- Passes a clutch spring's force to a flange on the clutch's shaft, and keeps the spring centred.
- Datum: the plane where the spring bears, x away from the spring.
- Spring: 5 mm outside, 3.8 inside, 5 long when fitted and 4.2 when the clutch slips. A gear wheel is at its other end.
- Shaft: 2 mm steel. Its flange is 3.2 across and lies from x 1.2 to 1.8.
- A fixed gearbox boss stands at x 2.2 and must not be rubbed by the flange.
- Force: 10 N, rising to 14 N when the clutch slips.
- The part is slipped on from the spring's side and turns with the shaft at 18 rpm.
- Needed: 100,000 a year.

The flange is only 3.2 mm across and the spring is 3.8 inside, so the spring would slide over it. A disc 5.4 mm across and 2 thick bridges the two.

Its back has a 3.3 mm recess, 0.8 deep, which swallows the flange. The disc's plastic face then lies toward the gearbox boss, 0.2 mm away, and the steel stays clear of it. The 14 N rests on about 3.1 mm² around the bore's lead-in, or 4.5 MPa.

A sleeve 3.7 mm across reaches 3 mm into the spring and centres it. When the clutch slips, the wheel still stays 1.2 mm away from the sleeve's end.

Acetal is stiff enough at this size and slides if the collar touches the boss. The bore is 2.1 mm, an easy slip fit, since the flange alone holds the collar. All steps lie along one axis, so a plain two-part mould forms them.

CAD program (CadQuery, mm):

```python
"""Clutch collar. z is the brief's x: 0 where the spring bears, and rising away from the spring."""

from math import radians, tan
import cadquery as cq

FINE_DRAFT = 0.6  # degrees, on the flange's recess only
FACE = 3
BORE_D = 2.1
CLUTCH_WHEEL_X = 28.3
CLUTCH_SPRING_L = 5
CLUTCH_COLLAR_D = 5.4
CLUTCH_COLLAR_L = 2
CLUTCH_COLLAR_X = CLUTCH_WHEEL_X + FACE + CLUTCH_SPRING_L
SLEEVE_D, SLEEVE_L = 3.7, 3  # the collar's sleeve centres the spring
SHAFT_FLANGE_D, SHAFT_FLANGE_X = 3.2, (CLUTCH_COLLAR_X + 1.2, CLUTCH_COLLAR_X + 1.8)

bevel, mouth = 0.3, 0.2
seat = SHAFT_FLANGE_X[0] - CLUTCH_COLLAR_X
recess_r = (SHAFT_FLANGE_D + 0.1) / 2
seat_r = recess_r - (CLUTCH_COLLAR_L - seat) * tan(radians(FINE_DRAFT))

# half section: (radius, z)
collar = (
    cq.Workplane("XZ")
    .polyline([
        (BORE_D / 2, -SLEEVE_L),
        (SLEEVE_D / 2, -SLEEVE_L),
        (SLEEVE_D / 2, 0),
        (CLUTCH_COLLAR_D / 2, 0),
        (CLUTCH_COLLAR_D / 2, CLUTCH_COLLAR_L - bevel),
        (CLUTCH_COLLAR_D / 2 - bevel, CLUTCH_COLLAR_L),
        (recess_r, CLUTCH_COLLAR_L),
        (seat_r, seat),
        (BORE_D / 2 + mouth, seat),
        (BORE_D / 2, seat - mouth),
    ])
    .close()
    .revolve(360, (0, 0, 0), (0, 1, 0))
)

result = collar
```
